Design the plate that closes each side of a card cage and hangs it on the uprights of a cabinet, 300 a year. From the cage's centre line, its mid-height and the front of its front bars, the plate's inner face is at 100 mm; bars 20 mm deep and 16 mm high end there 10 and 153 mm back, 126.8 mm up and down, each with two M4 threads 10 mm apart front to back, and a centre rail ends 158 mm back with two M4 threads 5 mm above and below the middle. The welded upright starts 107 mm out, its front face is 8 mm ahead of the bars and its M4 threads are 125 mm out and 111.1 mm up and down; the cage slides in from the front on lips 135 mm below the middle, a 2 mm backplane sits behind the rear bars, a wall stands 171 mm back, cooling air rises between the cards, and cards are plugged in by hand.

Everything in the cage takes its position from this plate, so all its holes are laser cut in one flat blank, which then gets a single bend. I use 2 mm 5052-H32 aluminium: it bends without cracking at a 2 mm inner radius and can stay bare indoors. Tumbling takes off the burrs.

The bend turns an ear outward onto the upright's front face, so the push of plugging in a card presses the ear against the upright. The plate behind it passes the upright with 5 mm to spare. Holes in the ear are 5 mm for M4 screws, which lets the cage shift 0.5 mm to suit welded uprights; those for the bars are 4.5 mm. Two screws in each bar end stop the bar from turning.

At 269.6 mm high the plate is flush with the bars and clears the lips by 0.2 mm. It runs back to 166 mm, which covers the backplane's edge, and has no windows, so the air stays between the cards. The holes mirror about mid-height, so the same part turned over fits the other side.

The part in FreeCAD (millimetres):

```python
"""Cage side."""

import math

import FreeCAD as App
import Part
from FreeCAD import Vector

T, R = 2, 2  # thickness and inner bend radius
CLEAR_M4 = 4.5
UPRIGHT_SPAN = 250
RACK_UNIT = 44.45
BAR_L, BAR_D, BAR_H, BAR_Z = 200, 20, 16, 126.8
CAGE_D, EAR_OUT, EAR_SCREWS = 163, 10, 5 * RACK_UNIT
BAR_SCREWS = 10
CENTRE_RAIL_D = 10
FRONT = Vector(0, -1, 0)
RIGHT = Vector(1, 0, 0)

BAR_Y = (BAR_D / 2, CAGE_D - BAR_D / 2)
BAR_ENDS = [Vector(BAR_L / 2 + T, y + dy * BAR_SCREWS / 2, s * BAR_Z) for y in BAR_Y for dy in (-1, 1) for s in (-1, 1)]
CENTRE_RAIL = Vector(0, CAGE_D - CENTRE_RAIL_D / 2, 0)
BAR_ENDS += [CENTRE_RAIL + Vector(BAR_L / 2 + T, 0, s * BAR_SCREWS / 2) for s in (-1, 1)]


def section(x, y, x_end, y_end, z):
    """The section of a bent sheet, from its outer corner to the ends of its two legs."""
    cx, cy = x + T + R, y + T + R  # centre of the bend

    def bend(radius):
        d = radius * math.sqrt(0.5)
        return Part.Arc(Vector(cx, cy - radius, z), Vector(cx - d, cy - d, z), Vector(cx - radius, cy, z)).toShape()

    edges = [
        Part.makeLine(Vector(x_end, y, z), Vector(cx, y, z)),
        bend(R + T),
        Part.makeLine(Vector(x, cy, z), Vector(x, y_end, z)),
        Part.makeLine(Vector(x, y_end, z), Vector(x + T, y_end, z)),
        Part.makeLine(Vector(x + T, y_end, z), Vector(x + T, cy, z)),
        bend(R),
        Part.makeLine(Vector(cx, y + T, z), Vector(x_end, y + T, z)),
        Part.makeLine(Vector(x_end, y + T, z), Vector(x_end, y, z)),
    ]
    return Part.Face(Part.Wire(edges))


half_height = BAR_Z + BAR_H / 2
sheet = section(BAR_L / 2, -EAR_OUT, UPRIGHT_SPAN / 2 + 9, CAGE_D + 3, -half_height)
part = sheet.extrude(Vector(0, 0, 2 * half_height))

holes = [Part.makeCylinder(CLEAR_M4 / 2, T, p, RIGHT * -1) for p in BAR_ENDS]
for s in (-1, 1):
    ear_screw = Vector(UPRIGHT_SPAN / 2, -EAR_OUT, s * EAR_SCREWS / 2)
    holes.append(Part.makeCylinder(5 / 2, T, ear_screw, FRONT * -1))

result = part.cut(holes)
Part.show(result)
```
